This left half of a drone's camera housing holds the camera module and turns on a pin at its outer end. Measure from the crossing of lens and pitch axes, with left and right as seen from in front of the lens: x right, y back, z up; the halves meet at x = 0. The module's 14 mm square metal holder has its side face at x -7, with M1.6 threads at (y, z) = (0, ±5). Its 12 mm lens points forward, and its sensor board, 17 x 19.2 mm, fills y 3.5 to 4.7, with a 16 x 4 x 1.3 mm heat pad behind it at z -6.8. The other half has M1.6 threads at (-6.6, 8.1) and (8.4, -7.2). The pin, 4.04 mm across, stands on the pitch axis from x -11.5 outward and is held by an M1.6 screw through it. A fixed yoke arm, 9 mm high, runs back between x -13.5 and -16 from a 13 mm round boss on that axis, and pitch, driven with up to 15 mN m, must end against it just past 30° up and 100° down. The camera makes 1 W; air reaches 40 °C. 100 a year.

The module needs a firm seat at x -7, and its board reaches to -8.5. So I mill a common pocket down to -7, then two deeper ones to -11.6, and leave a rib 5.2 mm wide between them. The holder is screwed to that rib, which also carries its heat into the housing. The same rib gives the pin's screw 4.5 mm of thread, under a 4.5 mm recess that leaves the pin room to centre itself.

Two 3 mm pegs stand 3 mm out from the end face, 9.6 mm from the axis. They meet the yoke's arm 3° past each end of the travel. The peg that meets it presses squarely on the arm's flat edge, 7.5 mm behind the axis, so peak motor torque of 15 mN m puts only 2 N on it.

Screw heads sink into 3.3 mm counterbores from outside. The solid lower rear corner backs the heat pad.

It is aluminium 6061-T6, anodised black to shed the watt. Pockets and outline come from the split face, pegs, counterbores and the pin's thread from the other side.

The model, in FreeCAD:

```python
"""Camera idler half. The module's metal lens holder is screwed to the rib between its two deep pockets."""

import math
import FreeCAD as App
import Part
from FreeCAD import Vector

FIT = 0.25


def polar(radius, *angles):
    return [(radius * math.cos(math.radians(a)), radius * math.sin(math.radians(a))) for a in angles]


CLEAR = {1.6: 1.8, 2: 2.4, 2.5: 2.9, 3: 3.4}  # clearance holes by thread
PITCH_UP = 30
PITCH_DOWN = 100
OVERTRAVEL = 3
YOKE_HALF = 4.5
CAMERA_HALF, CAMERA_FRONT, CAMERA_BACK, CAMERA_HEIGHT, CAMERA_CORNER = 12.5, -10, 11, 23, 5
CAMERA_WALL = 0.9
POCKET_R = 1.65
RIB_HALF = 2.6
CAMERA_SCREWS = [(-6.6, 8.1), (8.4, -7.2)]
CAMERA_THREAD = 1.6
CAMERA_GRIP = 2.5
HEAD_ROOM = 3.3
LENS_D = 12
SENSOR_Y, SENSOR_T, HEAT_PAD, HEAT_PAD_Z = 3.5, 1.2, (16, 4, 1.3), -6.8
MODULE_HALF, MODULE_SCREWS, MODULE_GRIP = 7, [(0, 5), (0, -5)], 3.5  # two M1.6 in the side of the lens holder
PEG_END = -CAMERA_HALF - 3
PIN_RECESS = (4.5, 1)
PEG_D = 3
PITCH_PEG_R = 9.6


def rod(spot, d, x0, x1):
    """A round boss or hole along x, at a spot (y, z)."""
    return Part.makeCylinder(d / 2, x1 - x0, Vector(x0, *spot), Vector(1, 0, 0))


def outline(corners):
    """A face in the YZ plane from its square corners (y, z, radius)."""
    points = [Vector(0, y, z) for y, z, radius in corners]
    arcs = []
    for i, (y, z, radius) in enumerate(corners):
        corner = points[i]
        before = (points[i - 1] - corner).normalize() * radius
        after = (points[(i + 1) % len(points)] - corner).normalize() * radius
        middle = corner + (before + after) * (1 - math.sqrt(0.5))
        arcs.append((corner + before, middle, corner + after))
    edges = []
    for i, arc in enumerate(arcs):
        edges.append(Part.LineSegment(arcs[i - 1][2], arc[0]).toShape())
        edges.append(Part.Arc(*arc).toShape())
    return Part.Face(Part.Wire(edges))


def peg_angle(d, radius, half_width, travel):
    """How far from an arm's middle a peg stands that meets the arm's edge just past that travel."""
    return math.degrees(math.asin((half_width + d / 2) / radius)) + travel + OVERTRAVEL


def camera_section():
    top = CAMERA_HEIGHT / 2
    return outline([(CAMERA_FRONT, -top, CAMERA_CORNER), (CAMERA_BACK, -top, CAMERA_CORNER),
                    (CAMERA_BACK, top, CAMERA_CORNER), (CAMERA_FRONT, top, CAMERA_CORNER)])


def camera_pockets():
    """Seen along the pitch axis: the room for the module, and the two parts of it that lie beside the idler half's rib.
    Two corners stay solid for the screws; the rear one is the land for the heat pad."""
    front, back, top, corner = CAMERA_FRONT + CAMERA_WALL, CAMERA_BACK - CAMERA_WALL, CAMERA_HEIGHT / 2 - CAMERA_WALL, CAMERA_CORNER - CAMERA_WALL
    boss_y, boss_z = CAMERA_SCREWS[0][0] + 2.5, CAMERA_SCREWS[0][1] - 2.5
    land_y, land_z = SENSOR_Y + SENSOR_T + HEAT_PAD[2], HEAT_PAD_Z + HEAT_PAD[1] / 2 + 0.2
    ahead = [(front, boss_z, POCKET_R), (front, -top, corner)]
    behind = [(land_y, -top, POCKET_R), (land_y, land_z, 0.2), (back, land_z, POCKET_R), (back, top, corner)]
    return (outline([*ahead, *behind, (boss_y, top, POCKET_R), (boss_y, boss_z, 2.5)]), outline([*ahead, (-RIB_HALF, -top, POCKET_R), (-RIB_HALF, boss_z, POCKET_R)]),
            outline([*behind, (RIB_HALF, top, POCKET_R), (RIB_HALF, -top, POCKET_R)]))


def pitch_pegs():
    return polar(PITCH_PEG_R, peg_angle(PEG_D, PITCH_PEG_R, YOKE_HALF, PITCH_UP), -peg_angle(PEG_D, PITCH_PEG_R, YOKE_HALF, PITCH_DOWN))


room, *pockets = camera_pockets()
half = camera_section().extrude(Vector(-CAMERA_HALF, 0, 0))
half = half.cut(room.extrude(Vector(-MODULE_HALF, 0, 0)))
for pocket in pockets:
    half = half.cut(pocket.extrude(Vector(CAMERA_WALL - CAMERA_HALF, 0, 0)))
half = half.removeSplitter()
half = half.cut(Part.makeCylinder(LENS_D / 2 + FIT, -CAMERA_FRONT, Vector(0, CAMERA_FRONT, 0), Vector(0, 1, 0)))
for spot in pitch_pegs():
    half = half.fuse(rod(spot, PEG_D, PEG_END, -CAMERA_HALF))
half = half.cut(rod((0, 0), PIN_RECESS[0], -CAMERA_HALF, PIN_RECESS[1] - CAMERA_HALF))
half = half.cut(rod((0, 0), CAMERA_THREAD, -CAMERA_HALF, -MODULE_HALF))  # M1.6
for points, face, grip in ((MODULE_SCREWS, -MODULE_HALF, MODULE_GRIP), (CAMERA_SCREWS, 0, CAMERA_GRIP)):
    for spot in points:
        half = half.cut(rod(spot, CLEAR[CAMERA_THREAD], face - grip, face))
        half = half.cut(rod(spot, HEAD_ROOM, -CAMERA_HALF, face - grip))

result = half.removeSplitter()
Part.show(result)
```
